A quadcopter arm needs a foot under its motor that also shields the arm's tip. Origin on the motor's axis at the arm's underside, x outward, z up, sizes in mm.

- The arm is 3.5 thick, with a 4.5 hole on the axis. Its tip is a tongue that ends at x = 12.6 from y = 1.8 to 7.4. One edge runs back to (8.2, -1.4), the other to (3.2, 6.6).
- The motor has a 16 base on the arm. Its bell's rim turns 2 above the arm.
- Motor screws are M2 x 9, on circles of 9 to 12 at 45° to the arm. They come from below through foot and arm and should enter the motor by 2. Heads are up to 4 across.
- Other screw heads on the craft reach z = -3.15; the foot must land first.
- It must stay on by itself until the motor is fitted.
- 1,000 a year.

The screw length fixes the sole: 9 - 2 - 3.5 leaves 3.5 mm of foot under each head. Between the screws the sole swells into an oval skid down to z = -6.5, which is 3.35 mm below the craft's other screw heads.

At the tip, a wall and a 1.4 mm lip wrap the tongue with 0.1 mm of play. Powder printing holds only about 0.2 mm either way, so a guard may bind or sit loose: try one on a real arm and adjust the play before the batch is printed. The room for the motor screws' heads is 4 mm wide, which leaves a 4 mm head no play at all, so the largest heads may not seat: `M2_HEAD_ROOM` must go up to 4.4 mm. The lip's top is 1.5 mm above the arm, under the bell, and its edge stays 8 mm from the axis, so close to the base that the fit has to be tried. The guard slides on at 20° to the arm, midway between the tongue's tapering edges.

PA12 won't stretch over the tip, so a stud 0.6 mm high with a 20° ramp clicks into the 4.5 mm hole while the 1.6 mm toe flexes. Pulling the heel down frees it. The motor screws clamp it later, and as they bear on plastic they should only be snugged. Nylon creeps and the motor vibrates, so they also need medium threadlocker in the motor's threads, or they can work loose in flight.

The hooked, one-sided shape has undercuts, which powder printing makes without supports.

The model, in build123d:

```python
"""Guard A."""

import math
from build123d import *

WHEELBASE = 149
ARM_ANGLE = 41  # from the cross axis
ARM_T = 3.5
LEAD_IN = 0.3
BLEND = 0.5  # edges of the printed pieces
M2_CLEAR = 2.2
M2_HEAD_ROOM, M2_HEAD_RUN_OUT = 4, 17  # for the builder's motor screws: its width, and the circle that it runs out to
STACK_SMALL = 16
STACK_MEDIUM = 20
MOTOR_CIRCLES = (9, 12)  # M2 bolt circles of 11xx to 15xx motors
MOTOR_RELIEF = 4.5
ROOT_GAP = 0.1  # the roots meet in a cross
ROOT_HALF_WIDTH, ROOT_RADIUS = 6, 1.2
NOTCH_R, NOTCH_TIP_X, NOTCH_TIP_R = 1.3, 4.6, 0.6
ARM_WAIST = 6
ARM_SHANK = [(-34, ARM_WAIST / 2, 100), (-14, ARM_WAIST / 2, 22)]
PAD_SCALLOP = [(-4.2, 7.3, 2.4), (0, 4.8, 2.5)]
PAD_HORN = [(5.4, -7.8, 2.4), (8.2, -1.4, 4), (12.6, 1.8, 2), (12.6, 7.4, 1.5), (3.2, 6.6, 3)]
SOLE_T, TOE_T, HEEL_T = 3.5, 1.6, 2.5  # an M2 x 9 through a lobe of the sole and the arm enters the motor's base by 2
SKID_H, LIP_T = 6.5, 1.4
GUARD_PLAY = 0.1  # round the horn
GUARD_JAW = ARM_T + GUARD_PLAY
GUARD_WALL = [(10.2, -2, 0), (14, 1, 4), (14.6, 9.4, 3), (10.2, 8.4, 0)]
GUARD_LIP = [(8.4, 6.4, 2), (7.2, 3.5, 1.5)]  # it clears a motor base of 16, and lies under a bell whose rim stands 2 or more above the pad
SOLE_HEEL, SOLE_INSTEP = (-10.2, 4.4, 2), (7.6, -3.2, 1.5)
SOLE_PROFILE = [(-9, 0, 0), (-11, -1, 0), (-11, -HEEL_T, 0), (-6.5, -SOLE_T, 4), (-3.4, -SOLE_T, 1.5), (-1.1, -SKID_H, 1.8),
                (1.1, -SKID_H, 1.8), (3.4, -SOLE_T, 1.5), (5.6, -SOLE_T, 2), (9.5, -TOE_T, 6), (15, -TOE_T, 0), (15, 0, 0)]
SKID_X, SKID_TOP, SKID_BOTTOM = -1.2, (17, 9.6), (13, 6.4)  # ovals, long and wide
GUARD_WAY = 20  # it slides on along the horn, at this angle to the arm
CATCH_D, CATCH_H, CATCH_RAMP = MOTOR_RELIEF - 2 * GUARD_PLAY, 0.6, 20  # nylon can't stretch over the horn, so a ramped stud clicks into the pad's centre hole
MOTOR_R = WHEELBASE / 2
UP = (Align.CENTER, Align.CENTER, Align.MIN)
MOTOR_SLOT_ANGLES = range(45, 360, 90)


def flip_y(corners):
    """The corners mirrored in the x axis, in reverse order."""
    return [(x, -y, r) for x, y, r in reversed(corners)]


def outline(corners):
    """A polygon with each corner rounded to its radius."""
    with BuildSketch(mode=Mode.PRIVATE) as sketch:
        with BuildLine():
            Polyline([corner[:2] for corner in corners], close=True)
        make_face()
        for x, y, radius in corners:
            if radius:
                fillet(sketch.vertices().sort_by_distance((x, y, 0))[0], radius)
    face = sketch.face()
    return face if face.normal_at().Z > 0 else -face


def on_arm(x, y, radius):
    """A corner in the frame's x and y, in the coordinates of the arm at the first heading."""
    point = Vector(x, y).rotate(Axis.Z, -ARM_ANGLE)
    return point.X - MOTOR_R, point.Y, radius


def arm_outline():
    # A notch clears the two smaller board patterns; its sides are level, so the arm slides out sideways past the screws of either
    near, far, skew = STACK_SMALL / 2 - NOTCH_R, STACK_MEDIUM / 2 + NOTCH_R, NOTCH_R * math.sqrt(2)
    notch = [(NOTCH_TIP_X, far, NOTCH_TIP_R), (far + skew, far, NOTCH_R), (near + skew, near, NOTCH_R)]
    # The pointed root's flanks lie along the frame's two centre lines
    gap, sin = ROOT_GAP / 2, math.sin(math.radians(ARM_ANGLE))
    point = [(gap, near, ROOT_RADIUS), (gap, gap, ROOT_RADIUS), (gap + ROOT_HALF_WIDTH / sin, gap, ROOT_RADIUS)]
    root = [on_arm(*corner) for corner in notch + point]
    side = ARM_SHANK + PAD_SCALLOP
    return outline(root + flip_y(side)[::-1] + PAD_HORN + side[::-1])


def motor_slots(width, circle=MOTOR_CIRCLES[1]):
    """Four radial slots from the smaller bolt circle to a larger one."""
    inner, outer = MOTOR_CIRCLES[0] / 2, circle / 2
    with BuildSketch(mode=Mode.PRIVATE) as slot:
        SlotCenterPoint(((inner + outer) / 2, 0), (outer, 0), width)
    return [slot.face().rotate(Axis.Z, angle) for angle in MOTOR_SLOT_ANGLES]


def guard_sole():
    """The thick sole, lobed like the motor pad; between the lobes it swells into an oval skid."""
    side = [SOLE_HEEL, *PAD_SCALLOP]
    with BuildPart(mode=Mode.PRIVATE) as sole:
        with BuildSketch():
            add(outline(flip_y(side)[::-1] + [PAD_HORN[0], SOLE_INSTEP, *GUARD_WALL, PAD_HORN[-1]] + side[::-1]))
        extrude(amount=-SKID_H)
        with BuildSketch(Plane.XZ):
            add(outline(SOLE_PROFILE))
        extrude(amount=sole.part.bounding_box().size.Y, both=True, mode=Mode.INTERSECT)
        for z, (length, width) in ((-TOE_T, SKID_TOP), (-SKID_H, SKID_BOTTOM)):
            with BuildSketch(Plane.XY.offset(z)):
                with Locations((SKID_X, 0)):
                    Ellipse(length / 2, width / 2)
        loft(ruled=True)
        # Slots for the motor screws, and room for their heads
        with BuildSketch():
            add(motor_slots(M2_CLEAR))
        extrude(amount=-SKID_H, mode=Mode.SUBTRACT)
        with BuildSketch(Plane.XY.offset(-SOLE_T)):
            add(motor_slots(M2_HEAD_ROOM, M2_HEAD_RUN_OUT))
        extrude(amount=-SKID_H, mode=Mode.SUBTRACT)
    return sole.part


with BuildPart() as guard:
    # Lip over the horn, with a lead-in
    with BuildSketch(Plane.XY.offset(GUARD_JAW)):
        add(outline(GUARD_WALL + GUARD_LIP))
    extrude(amount=LIP_T)
    chamfer(guard.edges().group_by(Axis.Z)[0], LEAD_IN)
    fillet(guard.edges().group_by(Axis.Z)[-1], BLEND)
    # Wall round the horn
    with BuildSketch(mode=Mode.PRIVATE) as horn:
        add(arm_outline())
        offset(amount=GUARD_PLAY)
    with BuildSketch():
        add(outline(GUARD_WALL))
        add(horn.sketch, mode=Mode.SUBTRACT)
    extrude(amount=GUARD_JAW + LEAD_IN)
    add(guard_sole())
    # Catch: its ramp leads as the guard slides on; pulling the heel down frees it
    with BuildPart():
        Cylinder(CATCH_D / 2, CATCH_H, align=UP)
        crest = Location((0, 0, CATCH_H), (0, 0, GUARD_WAY)) * Rotation(0, -CATCH_RAMP, 0)
        split(bisect_by=Plane(crest), keep=Keep.BOTTOM)

result = guard.part
```
